Along the foot of each side wall in a tube amplifier's case runs a strip that holds the bottom sheet and the speaker and signal leads. It lies in a groove 20.2 mm high and 2.5 mm deep in an oak wall, between posts 264 mm apart; the next strip is 25 mm above the groove. Taking the middle of its length as datum, the 1.5 mm sheet comes up against its underside with 2.9 × 16 mm tapping screws at 0 and ±105 mm, 10 mm from the groove's floor. Two cable clips with 3.5 × 16 mm screws sit on the face towards the inside of the case at ±60 mm, 10 mm above the underside. The sheet weighs about 1 kg, shared by two strips; a hand that lifts the amplifier under it pushes each strip up with 40 N. The shop needs 40 strips a year.

The loads are small: each screw holds less than 2 N of sheet, and the groove takes the 40 N push from below. What matters is that the screws bite and don't split the strip.

It is oak, sawn 20 mm square, which fills the groove's height with 0.2 mm of play and leaves 17.5 mm standing out of the wall. At 263.4 mm it drops between the posts with 0.6 mm to spare, so they locate it while the glue sets.

The three holes for the sheet are 2 mm, about 0.7 of the screw's diameter, and go right through. The clip holes are 2.5 mm wide and 14 mm deep, from the inner face. They lie 45 mm or more from the others, so the screws can't meet.

All holes are symmetrical about the middle. The same strip, turned round, fits the left and the right wall, and one drilling jig serves both.

The model, in FreeCAD:

```python
"""Batten."""

import FreeCAD as App
import Part
from FreeCAD import Vector

DEPTH = 320
POST = 28
RAIL = 20
RAIL_PLAY = 0.6
SIDE_L = DEPTH - 2 * POST
RAIL_L = SIDE_L - RAIL_PLAY
PILOT_D = 2
BOTTOM_SCREW_YS = (-105, 0, 105)
CLIP_YS = (-60, 60)
CLIP_PILOT_D = 2.5
CLIP_PILOT = 14


def rail(d, places):
    bar = Part.makeBox(RAIL, RAIL_L, RAIL, Vector(-RAIL / 2, -RAIL_L / 2, 0))
    holes = [Part.makeCylinder(d / 2, RAIL, Vector(x, y, 0)) for x, y in places]
    return bar.cut(holes)


BATTEN_HOLES = [(0, y) for y in BOTTOM_SCREW_YS]

clip_pilots = [
    Part.makeCylinder(
        CLIP_PILOT_D / 2, CLIP_PILOT, Vector(-RAIL / 2, y, RAIL / 2), Vector(1, 0, 0)
    )
    for y in CLIP_YS
]

batten = rail(PILOT_D, BATTEN_HOLES).cut(clip_pilots)

result = batten
Part.show(result)
```
